For hand operation of a valve actuator, a pin joins the piston rod to a threaded pipe round it. The operator pushes it in from the front without tools; it must sit without play and come out again.

Rod 40 mm, pipe 41 mm inside and 60 mm outside. The cross hole through both tapers 1:50, measures 12.8 mm on the rod's axis and is widest in front. Behind the pipe the frame is open, with room for a hammer.

The hand drive puts 29 kN through the joint in normal use and 65 kN at a full pull. On fresh grease a full pull might reach 115 kN, which the operating rules must exclude.

When not in use, the pin hangs in a 14 mm hole, outdoors, on a chain with a 4 mm split pin. 300 a year.

A straight pin would need play to go in. I taper the whole shank 1:50, so that it wedges in pipe and rod together and frees with a tap on its tip.

The shank is 75 mm long, from 12 mm at the tip to 13.5 mm at the collar. Seated, its tip is 40 mm past the rod's axis and stands 10 mm out of the pipe's back, where it can be tapped. The collar stays 5 mm off the pipe, so the taper always seats first.

The pin shears at both sides of the rod, at 12.4 and 13.2 mm, together 258 mm². That gives 113 MPa at 29 kN and 252 MPa at 65 kN. Hardened stainless 420, turned and passivated, takes this and the weather.

The collar, 22 x 4 mm, carries the pin in its holder. Above it a 16 mm head gives a grip, with a 4 mm cross hole for the split pin.

The model, in CadQuery:

```python
"""Lock pin, upright as in its holder; z = 0 is the collar's underside. Seated, the rod's axis lies at z = -35."""

import cadquery as cq

PIN_D, PIN_L, PIN_COLLAR, PIN_HEAD, PIN_EYE_D, PIN_EYE_Z = 12, 75, (22, 4), (16, 26), 4, 11
PIN_TAPER = 1 / 50

r, (collar_d, collar_h), (head_d, top) = PIN_D / 2, PIN_COLLAR, PIN_HEAD

pin = (
    cq.Workplane("XZ")
    .polyline([
        (0, -PIN_L),
        (r - 1, -PIN_L),
        (r + 3 * PIN_TAPER / 2, 3 - PIN_L),
        (r + PIN_L * PIN_TAPER / 2, 0),
        (collar_d / 2, 0),
        (collar_d / 2, collar_h),
        (head_d / 2, collar_h),
        (head_d / 2, top - 1),
        (head_d / 2 - 1, top),
        (0, top),
    ])
    .close()
    .revolve(360, (0, 0), (0, 1))
)

eye = (
    cq.Workplane("XZ", origin=(0, 0, PIN_EYE_Z))
    .circle(PIN_EYE_D / 2)
    .extrude(head_d, both=True)
)

result = pin.cut(eye)
```
